- Purpose: to hold a rear swivel castor under a carrier's chassis, one pad on each side, 600 a year.
- Coordinates from the carrier's centre line and wheel axle: x outward, y rearward, mm. The right side mirrors the left.
- Castor: top plate 77 × 67 centred at x 190, y 296, M8 on 61.5 × 51.5; its face meets the pad's underside. It brings up to 770 N, acting as much as 28 off centre as it swivels.
- Below the pad: a lengthwise rib at x 106 to 109, running to y 336, and a cross member at y 208 to 211, running out to x 271. Both are welded to it.
- Above: a 25 mm square post, closed at its top, welded on at x 146, y 225.
- Also above: a bought box with two M4 screws, 66 apart about x 215, y 232.
- The castor is screwed on from below, with no hand above.

The castor hangs out beyond the corner where rib and cross member meet, so the pad has to be stiff by itself. I use 6.35 mm S235 plate. If the cross member alone held it, 770 N at a lever of 113 mm would bend 161 mm of plate to about 80 MPa. The rib takes part of that.

The plate is 161 × 133 mm, so it overlaps both supports and leaves an edge to weld along. It is laser cut flat. With no bends or one-sided features, it serves the other side when turned over.

Four 10.5 mm holes take the pilots of M8 weld nuts, so nobody has to hold a nut while the castor is screwed on from below. The box's M4 holes are tapped directly, as the plate gives nine threads. A 4.5 mm hole under the post vents it during welding and coating. A 36 mm opening lies over the castor's swivel.

The part in OpenSCAD (millimetres):

```openscad
// Castor pad. The rear left pad and, turned over, the rear right one; one takes the hood socket, the other the speaker.

$fn = 96;

SIDES = [1, -1];
PLATE = 6.35;
WELD_NUT_PILOT = 10.5; // DIN 929, M8
RAIL_X = 146;
OUTRIGGER_Y = 225;
PAD_X = [101, 262];
PAD_Y = [203, 336];
PAD_CORNER = 6;
VENT_HOLE = 4.5;
CASTOR_X = 190;
CASTOR_Y = 296;
CASTOR_HOLES = [61.5, 51.5];
CASTOR_BORE = 36;
SPEAKER_HOLES = 66;
HOOD_SOCKET_AT = [215, 232];
HOOD_SOCKET_SCREW = 4;

module rounded_rectangle(size, r) {
    translate([r, r])
        offset(r = r)
            square([size[0] - 2 * r, size[1] - 2 * r]);
}

module pad() {
    linear_extrude(height = PLATE, center = true)
        difference() {
            translate([PAD_X[0], PAD_Y[0]])
                rounded_rectangle([PAD_X[1] - PAD_X[0], PAD_Y[1] - PAD_Y[0]], PAD_CORNER);

            for (i = SIDES, j = SIDES)
                translate([CASTOR_X + i * CASTOR_HOLES[0] / 2, CASTOR_Y + j * CASTOR_HOLES[1] / 2])
                    circle(d = WELD_NUT_PILOT);

            translate([RAIL_X, OUTRIGGER_Y])
                circle(d = VENT_HOLE);

            translate([CASTOR_X, CASTOR_Y])
                circle(d = CASTOR_BORE);

            for (i = SIDES)
                translate([HOOD_SOCKET_AT[0] + i * SPEAKER_HOLES / 2, HOOD_SOCKET_AT[1]])
                    circle(d = HOOD_SOCKET_SCREW);
        }
}

pad();
```
